Needed: the plate that closes the rear of a lance carrier's frame and holds its handlebar hub.

- Datum: the handlebar's axis. The frame reaches 44 mm to its left, 46 to its right, and 55 up and down.
- M5 screws into the frame's bars at (left, up): (-38, ±20), (-38, ±44), (28, 0), (32.5, ±47.5), (32.5, ±33.5).
- M4 screws into the rail at (40, ±14) and (39, 0).
- Hub behind: four M5 at (±17, ±17), put in from the front.
- A bush of 30 mm passes through on the axis. Its 38 mm flange bears on the front face.
- Two air lines pass at (14, 43) and (-6, 43), with a G1/8 fitting on each side. Each stud is 4.8 mm long.
- Load: 300 N at the grips, 250 mm behind.
- Mass: 0.3 kg at most, as the carrier is tail-heavy. Spray.
- 20 a year.

The air lines settle the thickness. Two G1/8 studs of 4.8 mm meet in one thread, so the plate must be over 9.6 mm; I take 10. The ports are tapped right through, and no separate bulkhead fittings are needed.

At 90 x 110 x 10 mm, steel would weigh about 0.7 kg, far over the limit. Aluminium 6061-T6 comes to about 0.23 kg, and is anodised against the spray.

The grips load the hub's screws with 300 N x 0.25 m = 75 N m. Across 34 mm that is about 1.1 kN on each M5, which the plate carries easily at this thickness.

The outline is laser-cut, with 3 mm corners. The holes are drilled in a jig, because thirteen M5 and three M4 screws must meet threads in several separate bars. The middle hole is 30.3 mm. It clears the bush, which the hub alone locates, and still supports the flange.

CAD program (build123d, mm):

```python
"""Rear end. The handlebar's axis is at x = -82, y = 0; x points left, y up, and z forward from the rear face."""

from collections import namedtuple
from math import radians, tan
from build123d import *

BUSH_D = 30
FRAME_LEFT = -38
FRAME_RIGHT = -128
FRAME_Z = 55
COVER_T = 1.5
PLATE_T = 10
FRAME_IN = FRAME_Z - COVER_T
SIDE_OUT = FRAME_RIGHT + 2 * COVER_T
SIDE_MID = SIDE_OUT + PLATE_T / 2
RAIL_T = 8
RAIL_GROOVE = (17, 2)
SPINE = 16
SPINE_Y = FRAME_LEFT - RAIL_T - SPINE / 2
BRUSH_T = 4
BRUSH_BAR = 12
SEAT_D = 9
SEAT_RELIEF = 2.5
SEAT_SLOPE = 2 * tan(radians(30))
PORT_Y, PORT_Z = (-68, -88), 43
ROLL_Y = -82
PITCH = {4: 0.7, 5: 0.8, 6: 1, 8: 1.25, 10: 1.5, 12: 1.75, 16: 2, 20: 2.5}
CLEARANCE = {4: 4.5, 5: 5.5, 6: 6.6, 8: 9, 10: 11, 12: 13.5, 16: 17.5}
G18 = (9.73, 0.907)
DOWN = (0, 0, -1)


def corners(x, y):
    return [(x, y), (-x, y), (-x, -y), (x, -y)]


def outline(points, plane=Plane.XY):
    """A closed sketch through (x, y) or (x, y, corner radius)."""
    with BuildSketch(plane) as sketch:
        Polygon(*[p[:2] for p in points], align=None)
        for x, y, *radius in points:
            if radius and radius[0]:
                fillet(sketch.vertices().sort_by_distance((x, y, 0))[0], radius[0])
    return sketch.sketch


def window(x, y, width, height, radius, plane=Plane.XY):
    return outline([(x + u, y + v, radius) for u, v in corners(width / 2, height / 2)], plane)


Bore = namedtuple("Bore", "at along d depth blind pitch sink reamed seat", defaults=(False, 0, 0, False, 0))


def plain(points, way, d, depth, blind=False):
    return [Bore(tuple(p), way, d, depth, blind) for p in points]


def clear(points, way, size, depth):
    return plain(points, way, CLEARANCE[size], depth)


def tapped(points, way, size, depth, blind=False):
    d, pitch = size if isinstance(size, tuple) else (size, PITCH[size])
    return [Bore(tuple(p), way, d, depth, blind, pitch) for p in points]


def cone_at(d, screwed):
    """How deep in a port with a coned seat the cone has the diameter d. This plate has no such port."""
    return screwed + SEAT_RELIEF + (SEAT_D - d) / SEAT_SLOPE


def core_size(bore):
    return round((bore.d - bore.pitch) * 20) / 20


def drill(bores):
    """Cuts holes into the part being built. A blind thread is drilled three pitches deeper, and ends in the drill's point."""
    for bore in bores:
        mouth = [(bore.sink, 0), (bore.d, (bore.sink - bore.d) / 2)] if bore.sink else [(bore.d, 0)]
        foot = [(bore.d, bore.depth), (0, bore.depth)]
        if bore.seat:
            floor = cone_at(bore.seat, bore.depth)
            foot = foot[:1] + [(core_size(bore), bore.depth), (core_size(bore), floor), (bore.seat, floor), (0, cone_at(0, bore.depth))]
        elif bore.blind:
            core, depth = core_size(bore), bore.depth + 3 * bore.pitch
            foot = foot[:1] + ([(core, bore.depth), (core, depth)] if bore.pitch else []) + [(0, depth + 0.3 * core)]
        corners_rz = [(d / 2, 0, z) for d, z in [(0, 0), *mouth, *foot]]
        tool = Solid.revolve(Face(Wire.make_polygon(corners_rz)), 360, Axis.Z)
        add(Location(Plane(bore.at, z_dir=bore.along)) * tool, mode=Mode.SUBTRACT)


def plate(sketch, thickness, bores=()):
    with BuildPart() as piece:
        extrude(sketch, thickness)
        drill(bores)
    return piece.part


END_SCREWS = [(SIDE_MID, z) for z in (-20, 20)] + [(SPINE_Y, 0)]
BRUSH_BAR_Y, BRUSH_BAR_Z = FRAME_LEFT - COVER_T - BRUSH_T - BRUSH_BAR / 2, FRAME_IN - BRUSH_BAR / 2
CORNER_SCREWS = [(y, way * z) for y, z in ((BRUSH_BAR_Y, BRUSH_BAR_Z), (SIDE_MID, 44)) for way in (1, -1)]
BAR_SCREW_PITCH = 14  # to the second screw in each brush bar's rear end
BAR_SCREWS = [(BRUSH_BAR_Y, way * (BRUSH_BAR_Z - BAR_SCREW_PITCH)) for way in (1, -1)]
RAIL_END_SCREWS = [(FRAME_LEFT - RAIL_T / 2, z) for z in (-14, 14)] + [(FRAME_LEFT - (RAIL_T + RAIL_GROOVE[1]) / 2, 0)]
END_PLATE_HOLES = clear([(y, z, PLATE_T) for y, z in END_SCREWS + CORNER_SCREWS], DOWN, 5, PLATE_T) + tapped([(y, PORT_Z, PLATE_T) for y in PORT_Y], DOWN, G18, PLATE_T)
ROLL_HUB_SCREWS = [(ROLL_Y + y, z) for y, z in corners(17, 17)]
REAR_END_HOLES = END_PLATE_HOLES + clear([(y, z, PLATE_T) for y, z in ROLL_HUB_SCREWS + BAR_SCREWS], DOWN, 5, PLATE_T) + clear([(y, z, PLATE_T) for y, z in RAIL_END_SCREWS], DOWN, 4, PLATE_T)
bores = REAR_END_HOLES + plain([(ROLL_Y, 0, PLATE_T)], DOWN, BUSH_D + 0.3, PLATE_T)

result = plate(window((FRAME_LEFT + FRAME_RIGHT) / 2, 0, FRAME_LEFT - FRAME_RIGHT, 2 * FRAME_Z, 3), PLATE_T, bores)
```
